Two metal contacts under a pool toy tell its controller whether it is in the water. Design the contact; at two a toy we need 400,000 a year.

Each one passes up through an ABS belly. Zero is the roof of a small well in the belly's outer skin, 3.2 mm across and about 1 mm deep; the contact should not stand out of it. From there a 1.485 mm bore runs up 4.5 mm, then opens into a cup, 2.5 mm across, that ends at 6 mm and will be filled with sealant. Inside the dry hull, a spring clip made for a 1.5 mm pin needs 4 mm of plain length above the cup. No soldering there: heat would soften the belly.

The outer end sits in chlorinated water and carries a very small current. It must not leak, turn or push in when poked.

The contact has to conduct, resist chlorinated water and seal in plastic. Stainless 304 wire does the first two, and cold heading forms the head in one blow; the knurl is rolled afterwards.

The shank is 1.5 mm, to suit the clip, and so 0.015 mm tight in the bore. A knurl from 1 to 4 mm, 1.6 mm across its crests, grips the ABS and stops it turning. The model leaves the shank plain there, so the order must call for the knurl. Above that the smooth shank passes through the cup, where sealant closes the way for water.

It is 10.5 mm long under the head. The cup ends at 6 mm, so 4.5 mm stands free: 4 mm for the clip and 0.5 mm in hand. The tip is bevelled 0.2 by 0.3 mm to enter bore and clip.

The head is 2.9 mm across and 0.9 mm high. It fits the 3.2 mm well about flush with the skin, gives the water a broad face to touch, and seats on the well's roof so that a poke cannot push it in. Its outer edge is bevelled.

The model, in CadQuery:

```python
"""Sensor pin. Water contact; the head's underside is at Z = 0 and the shank points up. Its knurl isn't drawn"""

import cadquery as cq

SENSOR_D = 1.5
SENSOR_L = 10.5
SENSOR_PROFILE = [
    (0, -0.9), (1.2, -0.9), (1.45, -0.6), (1.45, 0),
    (SENSOR_D / 2, 0), (SENSOR_D / 2, SENSOR_L - 0.3), (SENSOR_D / 2 - 0.2, SENSOR_L), (0, SENSOR_L),
]

result = (
    cq.Workplane("XZ")
    .polyline(SENSOR_PROFILE)
    .close()
    .revolve(360, (0, 0, 0), (0, 1, 0))
)
```
